Inside a spring balancer, a hollow rod with a 70 mm bore slides in and out by 281 mm. Your piece hangs from the lid and guides that rod from within. Take the bottom of the lid's 60.2 mm socket, 8 mm deep, as zero, and measure away from the lid.

A bronze bush in the rod's end, bore 60.5 mm and 40 mm long, slides along your piece: from 15–55 mm to 296–336 mm. A second bush, 40 mm long, 55.91 mm bore and 69.7 mm outside, sits on your free end and runs in the rod. At the shortest setting the rod's closed end comes to 826 mm.

The balancer weighs about 90 kg and can lie level between pins 1.29 m apart. Greased. 400 a year.

The two bushes guide best when far apart, so the tube is as long as the rod's closed end allows with room to spare: 746 mm, with 80 mm left at the shortest setting. At full stroke the bushes are still 370 mm apart.

The outside is 60 mm, for a 0.5 mm running clearance in the sliding bush. With a 48 mm bore the wall is 6 mm. If the tube alone carried the balancer's weight as a beam, the moment would be 883 × 1.29 / 8 = 142 N m, or 11 MPa.

Drawn S355 tube comes straight and smooth enough to slide on, so only the ends are turned. The last 40 mm is cut down to 56 mm, a 0.09 mm press for the second bush, and leaves a shoulder to press against. The other end goes plain into the lid's socket and is welded. Blackening follows, since paint would foul the bush.

CAD program (CadQuery, mm):

```python
"""Guide tube. Z points toward the lid: the free end is at Z = -820, and the bottom of the lid's socket, the brief's zero, at Z = -74."""

import cadquery as cq

start = -820
end_d, end_length = 56, 40
tube_d, tube_length = 60, 706
bore_d = 48
edge = 0.5

free_end = (
    cq.Workplane("XY", origin=(0, 0, start))
    .circle(end_d / 2)
    .extrude(end_length)
    .faces("<Z")
    .chamfer(edge)
)

tube = (
    cq.Workplane("XY", origin=(0, 0, start + end_length))
    .circle(tube_d / 2)
    .extrude(tube_length)
    .edges("%CIRCLE")
    .chamfer(edge)
)

result = (
    tube.union(free_end)
    .faces(">Z")
    .workplane(origin=(0, 0, 0))
    .hole(bore_d)
    .edges(cq.selectors.RadiusNthSelector(0))
    .chamfer(edge)
)
```
